Two long members carry the tail of an uncrewed aircraft behind its wing, and come off for transport. 48 a year. Positions are in mm along the member from its front end.

- The front 350 slides into a round socket of 63.2 bore. Two M6 bolts cross it sideways at 272 and 332.
- A fin stands at the rear. Its spar, a 25 tube, passes through vertically at 2,308, leaning 1° from square. M6 bolts cross sideways at 2,308 and 2,478.
- A tail lead runs inside and leaves upwards at 2,388, through a grommet 18 in diameter.
- The fin's foot ends the member by 2,521.
- Limit load: 230 N vertically at 2,355. Bending matters more than strength, since it tilts the tail; keep it under 90 at that load.
- Outdoors, painted black.

A round tube suits the socket, carries the lead and resists bending both ways. It is sawn from 7075-T6 tube, 63 x 1.2 mm and 2,520 long, then drilled in a jig.

The lever beyond the socket is 2,005 mm. Stress there is 230 x 2,005 / 3,530 = 131 MPa, far below yield. Deflection decides: 230 x 2,005³ / (3 x 71,700 x 111,300) = 77 mm. A 50 mm tube with the same wall would bend twice as far. Diameter is therefore a cheaper way to stiffness than wall.

The diameter leaves 0.2 mm in the socket, enough to slide. The fit faces are masked from paint.

The bolt holes are 6.6 and cross sideways, so for vertical bending they lie on the neutral line. The large hole, 25.15 so that the spar slides in, is near the rear end, where the moment has almost gone. It is drilled 1° off square so that the fin stands upright. The lead's 18 mm hole goes through the top wall only.

CAD program (OpenSCAD, mm):

```openscad
// Boom. z runs aft along it, with the front end at z = 2340, and y points down.

$fn = 96;

BOND = 0.15;  // play in diameter, so that the fin's spar slides in
CLEAR_6 = 6.6;
WEDGE = 122;
BOOM_D = 63;
BOOM_WALL = 1.2;
BOOM_FRONT = 2340;
BOOM_END = 4860;
BOOM_SLOPE = 1;
BOOM_BOLTS = [2612, 2672];
BOOM_HOLE = 18;
TAIL_CHORD = 380;
FIN_EDGE = 4570;
TAIL_NOSE = WEDGE - TAIL_CHORD;  // the fin's leading edge, from its rudder's hinge
TAIL_SPAR_Y = -180;
TAIL_SPAR_D = 25;
FOOT_BOLTS = [TAIL_SPAR_Y, -10];
FOOT_WIRE_Y = -100;
eps = 0.5;

module tube(d, wall, start, end) {
    translate([0, 0, start])
        linear_extrude(end - start)
            difference() {
                circle(d = d);
                circle(d = d - 2 * wall);
            }
}

// The cross bolts, the fin's upright spar through both walls, and the lead's way out.
module boom_holes() {
    hinge = FIN_EDGE - TAIL_NOSE;

    for (z = concat(BOOM_BOLTS, [for (y = FOOT_BOLTS) hinge + y]))
        translate([0, 0, z])
            rotate([0, 90, 0])
                cylinder(d = CLEAR_6, h = BOOM_D + 2 * eps, center = true);

    translate([0, 0, hinge + TAIL_SPAR_Y])
        rotate([BOOM_SLOPE - 90, 0, 0])
            cylinder(d = TAIL_SPAR_D + BOND, h = BOOM_D + 2 * eps, center = true);

    translate([0, -BOOM_D / 2 - eps, hinge + FOOT_WIRE_Y])
        rotate([-90, 0, 0])
            cylinder(d = BOOM_HOLE, h = 5 + eps);
}

difference() {
    tube(BOOM_D, BOOM_WALL, BOOM_FRONT, BOOM_END);
    boom_holes();
}
```
